- Soft face of the exhaust valve in an oil-free vacuum pump.
- It closes an 8 mm port in a flat, hard-anodised seat.
- It is carried by a poppet: a 14 mm disc with a neck 3.2 mm across and 1.5 long, ending in a 4.6 mm button. The button hangs in the port.
- A spring presses with 0.7 N. When the pump stops, outlet air adds up to 1.45 bar across the port.
- It opens and shuts up to 29 times a second, at about 90 °C, in air and water vapour.
- It must be replaceable without glue.

Heat at 90 °C, vapour and constant tapping call for a fluoroelastomer. The part can be a plain washer, so I punch it from 1.5 mm sheet, which fills the neck's length exactly.

The 3 mm bore is a little smaller than the 3.2 mm neck, so the pad grips. It stretches over the 4.6 mm button by about half its bore, which this rubber takes once at fitting, and no glue is needed.

An outside diameter of 12 mm laps the 8 mm port by 2 mm all round and stays 1 mm inside the poppet's disc, so the edge is backed everywhere. With 1.45 bar on the port the seat load is about 7 N plus the spring. Over 63 mm² of contact that is 0.13 MPa, too little to cut into the rubber.

The model, in FreeCAD:

```python
"""Valve pad."""

import FreeCAD as App
import Part
from FreeCAD import Vector

PAD_D, PAD_BORE, PAD_T = 12, 3, 1.5  # the poppet's rubber face

pad = Part.makeCylinder(PAD_D / 2, PAD_T)
bore = Part.makeCylinder(PAD_BORE / 2, PAD_T)

result = pad.cut(bore)
Part.show(result)
```
